Every post of a machine fence needs a foot that is welded under it and anchored to a concrete floor.

- Posts: steel tube, wall 2, centred on the foot. Ten of the twelve are 40 along the fence and 60 across it; the two corner posts are 60 square with 4 mm corners. One foot should serve both.
- Anchors: M12, set from above with the post standing.
- Load: 450 Nm at the floor, inward or outward across the fence. Along the fence the panels brace the posts.
- People walk close by outside, so less should stand out there than inside.
- Yearly need: 1,800.

The load acts across the fence, so that is where the anchors need distance. At 1,800 a year, a shape the laser cuts in one pass is right: a cross of 12 mm S235 plate with arms 46 wide.

The arm inside the fence has its anchor 93 from the middle, the outer one only 63, to spare people's feet. Two more sit 56 to either side. All holes are 13.

Pushed outward, the post tips over its outer face, 30 from the middle. Were the inner anchor alone to hold, it would take 450 / 0.123 = 3.7 kN. At 63 from the post's face that bends the arm at about 210 MPa, still under the 235 of yield, and the side anchors help.

Pushed inward, the post tips over its inner face, and the outer anchor alone would take 450 / 0.093 = 4.8 kN. That is the pull to choose the anchors for. At 33 from the post's face it bends the outer arm at only about 145 MPa.

The cross's inner corners are filled with 23 mm radii, so the corners of a 60 square post also stand on steel.

The model, in OpenSCAD:

```openscad
// Post foot.

$fn = 96;
eps = 0.01;

t = 12;
arm = 46;
holes = [[0, -63], [56, 0], [-56, 0], [0, 93]];
hole = 13;

module outline() {
    offset(r = -arm / 2) offset(delta = arm / 2)
        for (p = holes)
            hull() {
                circle(d = arm);
                translate(p) circle(d = arm);
            }
}

module foot() {
    difference() {
        linear_extrude(t) outline();
        for (p = holes)
            translate([p.x, p.y, -eps]) cylinder(d = hole, h = t + 2 * eps);
    }
}

foot();
```
